Between a drone motor's bell and its wooden propeller goes a coupling that must run true at 6,800 rpm, carry 45 N of thrust and 0.6 N m, and be made 320 times a year. Taking the bell's flat 22 mm top as datum, a ground 5 mm shaft stands 6.5 mm above it with a set-screw groove centred at 3.6 mm, and the bell has three M3 threads on a 15 mm circle. The propeller's hub is 13 mm thick with a 6.1 mm bore and three 2.7 mm holes on a 13 mm circle for 2.5 mm drive dowels, and above it come a 2 mm washer, a 0.78 mm disc spring giving 650 N, and an M6 nut.

I turn it in one piece from 6061-T6 bar, with the stud integral, so there is no joint between the propeller's centring and the body. The body is 20 mm across and 11 mm high.

A 5.02 mm reamed bore centres it on the shaft. Three screws hold it to the bell through a 3 mm flange, in 6.35 mm slots that are open at the side and sink the heads 5 mm below the propeller. The dowel holes lie between these slots, 4.5 mm deep. The set screw's hole runs out below one of them, to meet the shaft's groove.

Each dowel carries 0.6 / (3 x 0.0065) = 31 N, so the nut need not transmit torque. The M6 stud is 23 mm long: 15.8 mm for the stack and 7.2 mm in the nut. At 650 N its core, about 18 mm², sees 36 MPa.

CAD program (build123d, mm):

```python
"""Adapter. Heights count from the motor's mounting face, so the bell's flat top lies at z = 31."""

import math
from functools import cache
from build123d import *

CLEAR_M3 = 3.2
LEAD_IN = 0.3
PIN_PRESS = 0.02
SHAFT_D = 5
BELL_TOP = 31
SHAFT_TOP = 37.5
LOCK_Z = 34.6
ADAPTER_D, ADAPTER_PCD, ADAPTER_FLANGE, ADAPTER_SLOT = 20, 15, 3, 6.35
PROP_SEAT = 42
STUD_D = 6
STUD_TOP = 65
DRIVE_PCD = 13
DRIVE_D = 2.5
DRIVE_L = 8
ON_FLOOR = (Align.CENTER, Align.CENTER, Align.MIN)


def polar(r, degrees):
    return r * math.cos(math.radians(degrees)), r * math.sin(math.radians(degrees))


def circle_of(diameter, count, start=0):
    return [polar(diameter / 2, start + 360 * k / count) for k in range(count)]


def half_section(*points):
    """The section (radius, z) of a round piece."""
    with BuildSketch(Plane.XZ) as section:
        Polygon(*points, align=None)
    return section.sketch


def facing(point, normal):
    """A place whose z points along the normal."""
    return Plane(origin=point, z_dir=normal).location


DRIVE_PINS = circle_of(DRIVE_PCD, 3, 60)
LOCK_WAY = Vector(*polar(1, 60))


@cache
def make_adapter():
    r, stud, bore, c, floor = ADAPTER_D / 2, STUD_D / 2, (SHAFT_D + 0.02) / 2, LEAD_IN, SHAFT_TOP + 1
    with BuildPart() as adapter:
        revolve(half_section(
            (0, floor + 1.5), (bore, floor), (bore, BELL_TOP + c), (bore + c, BELL_TOP), (r, BELL_TOP), (r, PROP_SEAT - c), (r - c, PROP_SEAT),
            (stud, PROP_SEAT), (stud, STUD_TOP - 0.7), (stud - 0.7, STUD_TOP), (0, STUD_TOP)))
        with BuildSketch(Plane.XY.offset(BELL_TOP + ADAPTER_FLANGE)):
            with PolarLocations(ADAPTER_PCD / 2 + 3, 3):
                SlotCenterToCenter(6, ADAPTER_SLOT)
        extrude(amount=PROP_SEAT - BELL_TOP, mode=Mode.SUBTRACT)
        with Locations(*circle_of(ADAPTER_PCD, 3)):
            Cylinder(CLEAR_M3 / 2, PROP_SEAT, align=ON_FLOOR, mode=Mode.SUBTRACT)
        with Locations(facing((0, 0, LOCK_Z), LOCK_WAY)):
            Cylinder(1.5, ADAPTER_D, align=ON_FLOOR, mode=Mode.SUBTRACT)
        with Locations(*((x, y, PROP_SEAT) for x, y in DRIVE_PINS)):
            add(revolved_bore((DRIVE_D - PIN_PRESS) / 2, DRIVE_L / 2 + 0.5), mode=Mode.SUBTRACT)
    return adapter.part


def revolved_bore(r, depth):
    """A drilled hole that goes down from z = 0, with a lead-in and the drill's point."""
    with BuildPart() as bore:
        revolve(half_section((0, 0), (r + LEAD_IN, 0), (r, -LEAD_IN), (r, -depth), (0, -depth - 0.6 * r)))
    return bore.part


result = make_adapter()
```
